- The clicking half of a micrometer's force limiter. It turns with a finger knob, slips over a toothed ring at a set torque, and drives back without slipping.
- Datum: back face of the mating ring, z = 0.
- Mating ring: Ø7, hole Ø4.1, tooth roots at z = 2. It has eight saw teeth 0.6 high, crests cut off at 0.55, each with a 44° ramp, rising clockwise as seen from the toothed side, and a steep flank taking 1° of turn.
- Spring: Ø5.8 outside, 0.5 wire. It seats on this part at z = 4.6 with 3.4 N, 3.9 N when slipping.
- Knob: bore Ø6.2 with two opposite keyways, 6.9 across and 2.0 wide. This part slides in it by 0.5 mm at each click.
- Stem through the middle: Ø3.1.
- Slipping torque about 6.5 N mm; thousands of clicks, in light grease.
- 5,000 a year.

Teeth, ears and bore all run straight along one axis, so the ring is pressed and sintered in steel in one stroke, then hardened to 50 HRC against the clicking.

Its eight teeth match the mating ring. They are cut off at 0.55 mm, which leaves a small land in place of a sharp crest. The steep flank leans about 4° from the axis at 2.5 mm radius: enough to release from the punch, too little to ride up when driven back.

Two ears, 6.7 mm across and 1.8 mm wide, take the torque at about 3.2 mm radius, outside the teeth's mean of 2.5. Driving on the stem at half that radius would double the sliding drag and could make the ring stick.

The body is 6.0 mm across with a 3.3 mm bore, free in the knob and on the stem. Its 2 mm base gives the spring a flat seat.

CAD program (CadQuery, mm):

```python
"""Pawl ring, teeth up. z = 0 is the spring's seat, which lies at z = 4.6 in the brief; Z here points toward the mating ring."""

from math import cos, radians, sin
import cadquery as cq

EDGE = 0.3
KNOB_BORE = 6.2
STEM_D = 3.1
RING_D = 7
RING_L = 2
RING_PLAY = 0.2
EARS_L = 6.7
EAR_W = 1.8
TEETH, TOOTH_H, TOOTH_LAND, FLANK_LEAN = 8, 0.6, 0.05, 1


def toothed_ring(outline, hole):
    """A ring with saw teeth on top: each ramp rises clockwise and ends in a steep flank."""
    corners = [(0, 0), (FLANK_LEAN, TOOTH_H), (360 / TEETH, 0)]
    ends = [
        cq.Wire.makePolygon(
            [cq.Vector(r * cos(radians(a)), r * sin(radians(a)), RING_L + z) for a, z in corners],
            close=True,
        )
        for r in (1, RING_D)
    ]
    tooth = cq.Workplane(obj=cq.Solid.makeLoft(ends, True))
    ring = cq.Workplane("XY").circle(RING_D + 1).extrude(RING_L)
    for i in range(TEETH):
        ring = ring.union(tooth.rotate((0, 0, 0), (0, 0, 1), i * 360 / TEETH))
    ring = ring.intersect(cq.Workplane("XY").placeSketch(outline).extrude(RING_L + TOOTH_H - TOOTH_LAND))
    return ring.cut(cq.Workplane("XY").placeSketch(hole).extrude(2 * RING_L))


def pawl_outlines():
    outline = (
        cq.Sketch()
        .rect(EARS_L, EAR_W)
        .vertices()
        .fillet(EDGE / 2)
        .reset()
        .circle((KNOB_BORE - RING_PLAY) / 2)
        .clean()
    )
    return outline, cq.Sketch().circle((STEM_D + RING_PLAY) / 2)


result = toothed_ring(*pawl_outlines())
```
